Technicians reach a drone's power board through an opening in its metal deck, 128 mm wide and 96 mm long with 6 mm corners, and this part closes it. From the opening's centre, the deck offers six M3 threads at 0 and ±52 mm across and ±54 mm along, all open into the board's sealed bay below; their screws have locking patches. A foam ring, 1.5 mm thick when free, lies between deck and cover and should be squeezed to 1 mm. The liquid tank's underside is only 6 mm above the deck and moves a little on soft pads. Wash water and pesticide reach the cover daily. Yearly need: 600.

Only 5 mm remains over the squeezed foam, and the tank must not touch anything, so the cover is flat and nothing stands up from it. A 2 mm sheet of 6061-T6 ends 3 mm above the deck and leaves 3 mm under the tank. The screws are 52 mm apart along the ends, but the sides have none for 108 mm; there the sheet's own stiffness has to press the foam. The six holes are 3.4 mm with countersinks 6.8 mm wide, which sink the heads into the sheet. Nothing in the cover stops the screws at 1 mm of foam: once the cover rests on the free foam, each screw gets one more turn, which is 0.5 mm, and its patch holds it there. The foam doesn't seal the screws themselves: under a bare head, water could creep down the open thread to the power board. So whenever the cover is closed, each head is set in a ring of neutral silicone sealant, laid in the clean, dry countersink before the screw goes in. What squeezes out is wiped flush, and the drone stays dry for a day while the sealant cures. A hex key breaks it loose at the next opening, and the old sealant is cleaned off. The plate measures 140 × 118 mm: 6 mm of overlap at the sides, and 11 mm at the ends, where the screws sit 5 mm from the edge. Laser cutting makes the outline and the 3.4 mm holes in one pass, a 90° countersink bit then opens the holes' tops, and anodising protects the surface.

The part in CadQuery (millimetres):

```python
"""Tail cover. Z = 0 is its underside, on the foam; the opening's centre lies at X = 0, Y = 198, and Y runs along the opening."""

import cadquery as cq

CLEAR = {3: 3.4, 4: 4.5, 5: 5.5, 6: 6.6}
DECK_T = 2
HATCH_R = 6
COVER_W, COVER_LAP, COVER_SCREW_X, COVER_SCREW_Y, COUNTERSINK_D = 140, 5, 52, (144, 252), 6.8

y0, y1 = COVER_SCREW_Y

plate = (
    cq.Workplane("XY", origin=(0, (y0 + y1) / 2, 0))
    .rect(COVER_W, y1 - y0 + 2 * COVER_LAP)
    .extrude(DECK_T)
    .edges("|Z")
    .fillet(HATCH_R)
    .faces(">Z")
    .workplane(origin=(0, (y0 + y1) / 2, DECK_T))
    .rarray(COVER_SCREW_X, y1 - y0, 3, 2)
    .cskHole(CLEAR[3], COUNTERSINK_D, 90)  # silicone sealant under each head keeps water out of the open threads
)

result = plate
```
